Foot of a 120 kg palletizing arm; 300 a year. Datum: underside at the swing axis, x forward, z up.

- Pedestal: eight M20 at (±222,±305) and (±316,±218); 12 mm dowels, 12 high, at (-295,-285) and (295,285); M10 jacking screws at (±140,±320).
- Reducer: fixed face at z 222, spigot 380, twelve M16 on 280 from below, dowel at (0,-140), drain at (0,-178). Its 444 housing turns down to z 238.
- Cable sleeve: 100, flange on z 192, four M6 on 120.
- Fork tunnels along y: x ±176 to ±321, z 131 to 205.
- Covers, M6 at 12 from their edges: 316x86 at x -348, z 81; 176x116 at y 298, z 118. Below: 560 round, eight M6 on 534.
- Swing stop: face at z 231, radius 325, bearing 150°; M12 at ±44.5 radially, 0 and ±105 along; 30 kN from the drive, 60 to 90 kN in a crash, when the stop's peg folds.
- Zero pin: 8, radius 330, bearing -30°.
- Inside, M6 from below: earth lug at (-80,-52), z 192; two cable clips at (-185,±52), z 118.

Tilting moment 11 kN m.

Tunnels, a deck and two side openings in one body would mean many welds, so this is sand-cast in ductile iron with 13 mm walls. At 300 a year the pattern pays.

The deck is 30 mm thick where the reducer's screws pass through it. A well of 228 mm radius leaves about 5 mm round the turning housing.

The foot is relieved by 6 mm across its middle both ways, so the base stands on four corner pads. The 11 kN m turn with the arm, and weigh most on a bolt when they point at it: 11,000 x √((0.222 / 0.597)² + (0.305 / 0.562)²) = 7.2 kN, little for M20.

One dowel enters a round hole. The other enters a slot 18 mm long that points at the first, so spacing errors don't jam the base as it comes down.

The stop's shelf stands on 26 mm of iron above the fork tunnel, room enough for its M12 threads. Both sides are milled, and the holes drilled in a jig.

CAD program (CadQuery, mm):

```python
"""Base."""

import math
import cadquery as cq

BLEND = 5  # inside corners of castings
LEAD = 0.8  # lead-in chamfer of bores and spigots
CLOCK_SLOT = (13, 10.04, 12)  # length, width (10 E8) and depth of the slot that takes a reducer's dowel
ZERO_PIN = 8  # reamed holes that lie in line when an axis is at its zero
FOOT_X, FOOT_Y, FOOT_R, FOOT_T = 730, 690, 110, 35
RELIEF_X, RELIEF_Y, RELIEF, FOOT_SEAT, FOOT_SPOT = 165, 130, 6, 32, 42
FOOT_BOLTS = ((222, 305), (316, 218))
JACK_HOLE, FOOT_DOWEL_AT, FOOT_DOWEL = (140, 320), (295, 285), 12
DOWEL_SLOT = (18, 14)  # length and depth, under the foot; it points at the other dowel
BASE_R, BASE_WALL, BASE_TOP, WELL_R = 286, 13, 272, 228
POCKET_BLOCK, POCKET_TOP = ((338, 174), (130, 258)), 222
FORK_X, FORK_Z = (176, 321), (131, 205)
BASE_DECK = (192, 228)
PANEL_X, PANEL_Z, PANEL, PANEL_WINDOW = -348, 81, (316, 86), (264, 46)  # connector panel
HATCH_Y, HATCH_Z, HATCH, HATCH_WINDOW = 298, 118, (176, 116), (126, 76)  # battery hatch
COVER_EDGE = 12
EARTH_STUD = (-80, -52)  # under the deck
DRAIN_Y, DRAIN_Z, DRAIN_R = -282, 208, 178
BOTTOM_COVER, BOTTOM_CIRCLE, BOTTOM_OPENING, LEDGE_Z = 560, 534, 506, (12, 30)
DOG_TURN = -30
PEG_R = 325
STOP_PLATE, STOP_SCREWS, SHELF_LENGTH, SHELF_Z = 116, (89, 105), 250, 231
SWING_ZERO_R = 330
RIM_Z = 306
SLEEVE_D = 100
SLEEVE_FLANGE = 136
BUNDLE_D = 28
BASE_CLIP = (-185, 30)
CLIP_SCREW = 8  # from the bundle to the screw
REDUCER_OUTPUT, REDUCER_FACE = 380, 84
INNER_CIRCLE, INNER_COUNT, INNER_SCREW = 280, 12, 16
THREADS = {6: (1, 6.6), 10: (1.5, 11), 12: (1.75, 13.5), 16: (2, 17.5), 20: (2.5, 22)}  # pitch, clearance hole
TAP_DRILL = {6: 5, 10: 8.5, 12: 10.2}
UP, DOWN = (0, 0, 1), (0, 0, -1)


def polar(r, degrees):
    return r * math.cos(math.radians(degrees)), r * math.sin(math.radians(degrees))


def aim(at, along, x=None):
    """A place whose z points along a direction."""
    return cq.Location(cq.Plane(at, x or ((1, 0, 0) if abs(along[0]) < 0.9 else (0, 1, 0)), along))


def oblong(width, height, r):
    return cq.Sketch().rect(width, height).vertices().fillet(r)


def turned(profile):
    """A solid of revolution of corners (radius, height), or (radius, height, rounding)."""
    points = [cq.Vector(c[0], c[1], 0) for c in profile]
    work = cq.Workplane("XZ")
    for k, corner in enumerate(profile):
        here, arc = points[k], None
        start = here
        if len(corner) == 3:
            back = (points[k - 1] - here).normalized()
            on = (points[(k + 1) % len(points)] - here).normalized()
            half, r = back.getAngle(on) / 2, corner[2]
            start = here + back * (r / math.tan(half))
            arc = (here + (back + on).normalized() * (r / math.sin(half) - r), here + on * (r / math.tan(half)))
        work = work.lineTo(start.x, start.y) if k else work.moveTo(start.x, start.y)
        if arc:
            work = work.threePointArc(*arc)
    return work.close().revolve(360, (0, 0, 0), (0, 1, 0))


def inside_corners(body):
    """The sharp inside edges of a body, in runs of edges that meet."""
    runs = []
    for edge in body.Edges():
        middle = edge.positionAt(0.5)
        normals = [face.normalAt(middle).normalized() for face in edge.ancestors(body, "Face").Faces()]
        normal, other = normals[0], normals[-1]
        if normal.dot(other) < 0.85 and body.isInside(middle + (normal - other) * 0.05):
            met = [run for run in runs
                   if any((e.positionAt(u) - edge.positionAt(v)).Length < 0.001 for e in run for u in (0, 1) for v in (0, 1))]
            runs = [run for run in runs if run not in met] + [sum(met, [edge])]
    return runs


def blended(casting, places):
    """A casting with the inside corners rounded that run past the given places."""
    body = casting.solids().val()
    runs = inside_corners(body)
    for place in places:
        nearest = min(runs, key=lambda run: min((e.positionAt(k / 8) - cq.Vector(*place)).Length for e in run for k in range(9)))
        body = body.fillet(BLEND, nearest)
    return cq.Workplane(obj=body)


def circle(d, count, z, start=0):
    return [(*polar(d / 2, start + 360 * k / count), z) for k in range(count)]


def corners(x, y, z=0):
    return [(i * x, j * y, z) for i in (-1, 1) for j in (-1, 1)]


def drilled(at, along, d, depth, through=False, tap=None, spot=None):
    """The metal that a group of holes takes away."""
    r = d / 2
    steps = [(0, -spot[1]), (spot[0] / 2, -spot[1]), (spot[0] / 2, 0)] if spot else [(0, 0)]
    if tap:
        steps += [(tap[0] / 2, 0), (tap[0] / 2, tap[1]), (r, tap[1])]
    else:
        steps += [(r, 0)]
    steps += [(r, depth), (0, depth + (0 if through else 0.6 * r))]
    tool = turned(steps).solids().val()
    return cq.Compound.makeCompound([tool.moved(aim(p, along)) for p in at])


def tapped(at, along, size, engaged=None, through=None):
    """Holes tapped for a screw that goes in by `engaged`, or tapped right through a wall."""
    pitch = THREADS[size][0]
    deep = through or math.ceil(engaged + 1.5 * pitch)
    return drilled(at, along, TAP_DRILL[size], deep + 2 * pitch, bool(through), (size, deep))


def clear(at, along, size, through, spot=None):
    return drilled(at, along, THREADS[size][1], through, True, spot=spot)


def bored(at, along, *steps):
    """The metal that a stepped bore takes away, with its lead-in."""
    profile, top = [(0, 0), (steps[0][0] / 2 + LEAD, 0)], LEAD
    for d, depth in steps:
        profile += [(d / 2, top), (d / 2, depth)]
        top = depth
    return turned([*profile, (0, top)]).solids().val().moved(aim(at, along))


FOOT_POINTS = [(i * x, j * y) for x, y in FOOT_BOLTS for i in (-1, 1) for j in (-1, 1)]
FOOT_DOWELS = corners(*FOOT_DOWEL_AT)
CARRIER_1_Z = RIM_Z - REDUCER_FACE
STOP_PLACE = cq.Location((0, 0, 0), (0, 0, 1), DOG_TURN + 180) * cq.Location((PEG_R, 0, SHELF_Z))
STOP_POINTS = [(STOP_PLACE * cq.Location((i * STOP_SCREWS[0] / 2, j * STOP_SCREWS[1], 0))).toTuple()[0] for i in (-1, 1) for j in (-1, 0, 1)]
CLIP_POINTS = [(BASE_CLIP[0], way * (BASE_CLIP[1] + BUNDLE_D / 2 + CLIP_SCREW), FORK_Z[0] - BASE_WALL) for way in (-1, 1)]
# a screw at each corner, and a pair in the middle of a long cover
PANEL_POINTS = [(PANEL_X, i * (PANEL[0] / 2 - COVER_EDGE), PANEL_Z + j * (PANEL[1] / 2 - COVER_EDGE)) for i in (-1, 0, 1) for j in (-1, 1)]
HATCH_POINTS = [(i * (HATCH[0] / 2 - COVER_EDGE), HATCH_Y, HATCH_Z + j * (HATCH[1] / 2 - COVER_EDGE)) for i in (-1, 1) for j in (-1, 1)]


def pocket_plan(inset=0):
    (x0, y0), (x1, y1) = ((x - inset, y - inset) for x, y in POCKET_BLOCK)
    half = [(x0, -y0), (x0, y0), (x1, y1), (-x1, y1)]
    points = [*half, *((-x, -y) for x, y in half), half[0]]
    return cq.Sketch().polygon(points).vertices(">X or <X").fillet(16)


def base_room():
    """The room under the deck, between and below the fork tunnels."""
    ceiling, r = BASE_DECK[0] + 6, BASE_R - BASE_WALL
    inner, floor = FORK_X[0] - BASE_WALL, FORK_Z[0] - BASE_WALL
    below = cq.Workplane(origin=(0, 0, -1))
    tunnels = (
        cq.Workplane(origin=(0, 0, floor))
        .pushPoints([(way * (inner + FOOT_X) / 2, 0) for way in (-1, 1)])
        .rect(FOOT_X - inner, 2 * FOOT_Y)
        .extrude(BASE_TOP - floor)
    )
    return (
        turned([(0, -1), (r, -1), (r - 3, ceiling - 18, 20), (r - 26, ceiling), (0, ceiling)])
        .union(cq.Workplane(origin=(0, 0, -1)).placeSketch(pocket_plan(BASE_WALL + 2)).extrude(FORK_Z[0]))
        .cut(tunnels)
        .cut(cq.Workplane(origin=(0, 0, BASE_DECK[0])).circle(155).extrude(20))
        .cut(cq.Workplane(origin=(0, 0, -1)).circle(FOOT_X).circle(BOTTOM_OPENING / 2).extrude(LEDGE_Z[1] + 1))
        .union(below.circle((BOTTOM_COVER + 5) / 2).extrude(LEDGE_Z[0] + 1))
    )


def base_body():
    base = cq.Workplane().placeSketch(oblong(FOOT_X, FOOT_Y, FOOT_R)).extrude(FOOT_T, taper=3).faces(">Z").edges().fillet(6)
    base = base.union(turned([(0, 20), (BASE_R + 22, 20), (BASE_R + 22, FOOT_T - 4), (BASE_R, FOOT_T + 8, 14), (BASE_R - 3, 196, 26),
                              (258, 216, 30), (WELL_R + 15, BASE_TOP, 5), (0, BASE_TOP)]))
    pockets = (
        cq.Workplane(origin=(0, 0, 20))
        .placeSketch(pocket_plan())
        .extrude(POCKET_TOP - 20, taper=1)
        .faces(">Z").edges().fillet(7)
    )
    base = base.union(pockets)

    # pads for the connector panel and the battery hatch, the drain's boss, and the shelf of the swing's stop
    panel_at, hatch_at = (PANEL_X, 0, PANEL_Z), (0, HATCH_Y, HATCH_Z)
    base = base.union(cq.Workplane("YZ", origin=panel_at).placeSketch(oblong(PANEL[0] + 4, PANEL[1] + 14, 10)).extrude(26))
    base = base.union(cq.Workplane("XZ", origin=hatch_at).placeSketch(oblong(HATCH[0] + 4, HATCH[1] + 4, 10)).extrude(40))
    base = base.union(cq.Workplane("XZ", origin=(0, DRAIN_Y, DRAIN_Z)).circle(13).extrude(-40))
    shelf = cq.Workplane().placeSketch(oblong(STOP_PLATE, SHELF_LENGTH, 12)).extrude(FORK_Z[1] - SHELF_Z)
    shelf = cq.Workplane(obj=shelf.solids().val().moved(STOP_PLACE))
    shelf = shelf.cut(cq.Workplane().pushPoints(FOOT_POINTS).circle((FOOT_SPOT + 4) / 2).extrude(BASE_TOP))
    base = base.union(shelf)

    base = base.cut(base_room())
    base = base.cut(turned([(0, BASE_DECK[1]), (WELL_R - 1.5, BASE_DECK[1], 3), (WELL_R, BASE_TOP + 1), (0, BASE_TOP + 1)]))
    tunnels = (
        cq.Workplane("XZ", origin=(0, FOOT_Y / 2, 0))
        .pushPoints([(way * sum(FORK_X) / 2, sum(FORK_Z) / 2) for way in (-1, 1)])
        .rect(FORK_X[1] - FORK_X[0], FORK_Z[1] - FORK_Z[0])
        .extrude(FOOT_Y)
        .edges("|Y").fillet(6)
    )
    base = base.cut(tunnels)
    base = base.cut(cq.Workplane("YZ", origin=panel_at).placeSketch(oblong(*PANEL_WINDOW, 8)).extrude(50))
    base = base.cut(cq.Workplane("XZ", origin=hatch_at).placeSketch(oblong(*HATCH_WINDOW, 8)).extrude(60))

    # it stands on four corner pads
    base = base.cut(cq.Workplane(origin=(0, 0, -1)).rect(2 * RELIEF_X, 2 * FOOT_Y).extrude(RELIEF + 1))
    base = base.cut(cq.Workplane(origin=(0, 0, -1)).rect(2 * FOOT_X, 2 * RELIEF_Y).extrude(RELIEF + 1))
    return blended(base, [(-BASE_R + 30, 0, POCKET_TOP), (BASE_R - 30, 0, POCKET_TOP), (0, BASE_R, HATCH_Z + HATCH[1] / 2), (155, 0, BASE_DECK[0] + 6)])


BASE_SEATS = (
    bored((0, 0, BASE_DECK[1]), DOWN, (REDUCER_OUTPUT, BASE_DECK[1] - CARRIER_1_Z), (SLEEVE_D, BASE_DECK[1] - BASE_DECK[0])),
    bored((0, 0, BASE_DECK[0]), UP, (SLEEVE_D, 2)),
    bored(FOOT_DOWELS[0], UP, (FOOT_DOWEL, 2)),
)
BASE_HOLES = dict(
    feet=clear([(x, y, FOOT_SEAT) for x, y in FOOT_POINTS], DOWN, 20, FOOT_SEAT, spot=(FOOT_SPOT, 8)),
    jacks=tapped(corners(*JACK_HOLE, FOOT_T), DOWN, 10, through=FOOT_T - RELIEF),
    carrier=clear(circle(INNER_CIRCLE, INNER_COUNT, BASE_DECK[0], 180 / INNER_COUNT), UP, INNER_SCREW, CARRIER_1_Z - BASE_DECK[0]),
    foot_dowels=drilled(FOOT_DOWELS, UP, FOOT_DOWEL, FOOT_T, True),
    zero=drilled([(*polar(SWING_ZERO_R, DOG_TURN), POCKET_TOP)], DOWN, ZERO_PIN, POCKET_TOP - FORK_Z[1], True),
    stop=tapped(STOP_POINTS, DOWN, 12, through=SHELF_Z - FORK_Z[1]),
    clips=tapped(CLIP_POINTS, UP, 6, through=BASE_WALL),
    bottom=tapped(circle(BOTTOM_CIRCLE, 8, LEDGE_Z[0], 22.5), UP, 6, 10),
    sleeve=tapped(circle(SLEEVE_FLANGE - 16, 4, BASE_DECK[0]), UP, 6, 12),
    earth=tapped([(*EARTH_STUD, BASE_DECK[0])], UP, 6, 9),
    panel=tapped(PANEL_POINTS, (1, 0, 0), 6, 11),
    hatch=tapped(HATCH_POINTS, (0, -1, 0), 6, 11),
    # a grease port M10 x 1 and its passage
    drain=drilled([(0, DRAIN_Y, DRAIN_Z)], (0, 1, 0), 9, -DRAIN_Y - DRAIN_R + 3, tap=(10, 11)),
    riser=drilled([(0, -DRAIN_R, CARRIER_1_Z)], DOWN, 9, CARRIER_1_Z - DRAIN_Z),
)
# The carrier's slot points at the axis, so that the spigot alone centres the link, and the dowel only clocks it.
BASE_SLOTS = dict(
    foot=(aim(FOOT_DOWELS[3], UP, FOOT_DOWELS[3]), DOWEL_SLOT[0], FOOT_DOWEL, DOWEL_SLOT[1]),
    carrier=(aim((0, -INNER_CIRCLE / 2, CARRIER_1_Z), DOWN, (0, -1, 0)), *CLOCK_SLOT),
)

piece = base_body()
for tool in (*BASE_SEATS, *BASE_HOLES.values()):
    piece = piece.cut(tool)
for place, length, width, depth in BASE_SLOTS.values():
    slot = cq.Workplane().slot2D(length, width).extrude(depth)
    lead_in = cq.Workplane().slot2D(length + 2 * LEAD, width + 2 * LEAD).extrude(LEAD, taper=45)
    for tool in (slot, lead_in):
        piece = piece.cut(tool.solids().val().moved(place))

result = piece
```
